This upright plate holds one gear motor and one side of a fixed 6 mm wheel axle in a small robot, and takes up to 125 N from the axle. From the axle's centre in the motor's mounting plane (u vertical, v rearwards, w outwards), the motor sits at (14.5, 14.5) with a 7 mm pilot and two M3 holes 17 mm apart, square to the line from the axle; a bearing's inner ring, 10.2 mm across, starts at w = 4.3; shell spigots 3.9 mm across stand at u = ±30.5, w = 2.5, between clamping faces at v = -2.5 and 0; and shell grooves 2.7 mm wide guide the edges out to u = ±26.6 and forward to v = -22. A connector's plate at v = 38.7 needs backing, a circuit board whose back is at v = -27.9 must be caught after 0.3 mm when pressed, and 16,000 plates are needed a year.

Axle and motor must keep their distance, or the gears between them run badly. One moulding holds both, and glass-filled nylon keeps it stiff at 2.5 mm, which suits the grooves.

The axle runs in a boss 9.2 mm long, so 125 N presses with only 125/(6 x 9.2) = 2.3 MPa. Its outer end is 9.6 mm across and touches the bearing's inner ring alone. The motor's screws are countersunk from outside.

Two ears, 2.5 mm thick, are clamped on the spigots. One has a round eye and the other a slot 0.6 mm longer, which takes up scatter between the spigots. A 1.8 mm rib runs between the ears through the axle boss.

The rear edge reaches v = 38.65 to back the connector's plate. A toe in front ends at v = -27.6, 0.3 mm behind the board. A slide forms the eyes, since they run across the mould's pull.

The part in build123d (millimetres):

```python
"""Bulkhead."""

import math
from build123d import *

WALL = 2
DRAFT = 0.6
SLOPE = math.tan(math.radians(DRAFT))
FIT = 0.1  # play a side between mouldings
GLUE = 0.05  # bond line
SPIGOT_D = 3.9
FACE = 55  # centre to every connector face
SHELL_SCREW_X, SHELL_SCREW_Z = 29, 30.5
CONN_DEPTH = 14.3
PLATE_BACK = CONN_DEPTH + WALL
BOARD_T = 1.6
SENSOR_Y = -29.5
MODULE = 0.8
PINION_TEETH = 17
GEAR_TEETH = 34
CENTRES, MOTOR_ANGLE = MODULE * (PINION_TEETH + GEAR_TEETH) / 2 + FIT, 45  # opened for the scatter of moulded teeth
MOTOR_AT = (CENTRES * math.cos(math.radians(MOTOR_ANGLE)), CENTRES * math.sin(math.radians(MOTOR_ANGLE)))
BULKHEAD_X, BULKHEAD_T, BULKHEAD_HALF, BULKHEAD_FRONT = 26.5, 2.5, 26.5, 22
BULKHEAD_SHOULDER, NOSE_ROOT, NOSE_HALF = 23.5, 30, 18
TOE_HALF, TOE_GAP = 17, 0.3  # the toe stands behind the circuit board and catches it when it is pressed hard
TOE_Y = SENSOR_Y + BOARD_T + TOE_GAP
EAR_W, EAR_T, EAR_SLOT = 7, 2.5, 0.6  # the shell's screws clamp two ears of each bulkhead, on the bosses' spigots
CHANNEL_GRIP = 2.5
AXLE_BOSS_D, AXLE_BOSS_IN, AXLE_BOSS_OUT, AXLE_RIB_T = 9.6, 5, 1.7, 1.8
AXLE_BORE = 6.1
AXLE_X = BULKHEAD_X + BULKHEAD_T + AXLE_BOSS_OUT
MOTOR_PILOT = 7
MOTOR_HOLES = 17
UP = (Align.CENTER, Align.CENTER, Align.MIN)
FAR = 60  # reach of cuts that run right through
FRONT = Plane.XZ  # sketches in x and z; its normal looks to -y


def turned(points):
    """A solid of revolution about z from (r, z) points; a third number rounds that corner."""
    with BuildPart() as solid:
        with BuildSketch(Plane.XZ) as profile:
            Polygon(*[corner[:2] for corner in points], align=None)
            for r, z, radius in (corner for corner in points if len(corner) > 2):
                fillet(profile.vertices().sort_by_distance((r, z, 0))[0], radius)
        revolve(axis=Axis.Z)
    return solid.part


def post(d, tip, root, draft=DRAFT):
    """A round boss along z, d across at its tip and wider towards its root; also the pin that cores a hole."""
    return turned([(0, tip), (d / 2, tip), (d / 2 + abs(root - tip) * math.tan(math.radians(draft)), root), (0, root)])


def wedge(first, second):
    """A block between two rectangles (x0, x1, y0, y1, z)."""
    with BuildPart() as block:
        for x0, x1, y0, y1, z in (first, second):
            with BuildSketch(Plane.XY.offset(z)):
                Polygon((x0, y0), (x1, y0), (x1, y1), (x0, y1), align=None)
        loft(ruled=True)
    return block.part


def rib(x0, x1, y0, y1, tip, root, draft=DRAFT):
    """A rib along z with these sides at its tip, and draft towards its root."""
    grow = abs(root - tip) * math.tan(math.radians(draft))
    (x0, x1), (y0, y1) = sorted((x0, x1)), sorted((y0, y1))
    return wedge((x0, x1, y0, y1, tip), (x0 - grow, x1 + grow, y0 - grow, y1 + grow, root))


def motor_holes():
    return [(Pos(*MOTOR_AT) * Rot(0, 0, MOTOR_ANGLE) * Pos(0, y * MOTOR_HOLES / 2)).position for y in (-1, 1)]


def ear_pins(start, end):
    """Pins along y through both ears of a bulkhead: the round eye locates it, and the slot takes up the scatter between the shell's bosses."""
    eye, d = SHELL_SCREW_X - BULKHEAD_X, SPIGOT_D + 2 * FIT
    with BuildPart() as pins:
        with BuildSketch(FRONT.offset(-end)):
            with Locations((-SHELL_SCREW_Z, eye)):
                Circle(d / 2)
            with Locations((SHELL_SCREW_Z, eye)):
                SlotCenterToCenter(EAR_SLOT, d)
        extrude(amount=end - start)
    return pins.part


nose = FACE - PLATE_BACK - GLUE
half = [(TOE_HALF, TOE_Y), (TOE_HALF, -BULKHEAD_FRONT), (BULKHEAD_HALF, -BULKHEAD_FRONT), (BULKHEAD_HALF, BULKHEAD_SHOULDER), (NOSE_HALF, NOSE_ROOT), (NOSE_HALF, nose)]
eye, reach, lean = SHELL_SCREW_X - BULKHEAD_X, BULKHEAD_HALF - CHANNEL_GRIP - 1, EAR_W * SLOPE
with BuildPart() as ears:
    with BuildSketch(FRONT):
        with Locations((-SHELL_SCREW_Z + EAR_W / 4, eye), (SHELL_SCREW_Z - EAR_W / 4, eye)):
            SlotCenterToCenter(EAR_W / 2, EAR_W)
    extrude(amount=FAR, both=True)
    add([wedge((-FAR, FAR, -EAR_T, 0, eye), (-FAR, FAR, lean - EAR_T, -lean, eye + way * EAR_W)) for way in (-1, 1)], mode=Mode.INTERSECT)
with BuildPart() as bulkhead:
    with BuildSketch() as outline:
        Polygon(*half, *[(-x, y) for x, y in half[::-1]], align=None)
        fillet(outline.vertices(), 1)
        with Locations((0, -BULKHEAD_FRONT + 8)):
            SlotOverall(30, 7, mode=Mode.SUBTRACT)  # lightening slot
    extrude(amount=BULKHEAD_T)
    add([ears.part, post(AXLE_BOSS_D, -AXLE_BOSS_IN, 0), post(AXLE_BOSS_D, AXLE_X - BULKHEAD_X, BULKHEAD_T)])  # the outer boss bears on the inner ring only
    add(rib(-reach, reach, -(EAR_T + AXLE_RIB_T) / 2, (AXLE_RIB_T - EAR_T) / 2, 1 - AXLE_BOSS_IN, 0))
    add([ear_pins(-EAR_T - 1, 1), post(AXLE_BORE, AXLE_X - BULKHEAD_X, -AXLE_BOSS_IN)], mode=Mode.SUBTRACT)
    with Locations((0, 0, -AXLE_BOSS_IN)):
        Cone(AXLE_BORE / 2 + 0.5, AXLE_BORE / 2, 0.5, align=UP, mode=Mode.SUBTRACT)
    with Locations(MOTOR_AT):
        Hole(MOTOR_PILOT / 2 + GLUE)
    with Locations(*[(p.X, p.Y, BULKHEAD_T) for p in motor_holes()]):
        CounterSinkHole(1.6, 3.4, counter_sink_angle=90)  # ISO 10642 M3

result = bulkhead.part
```
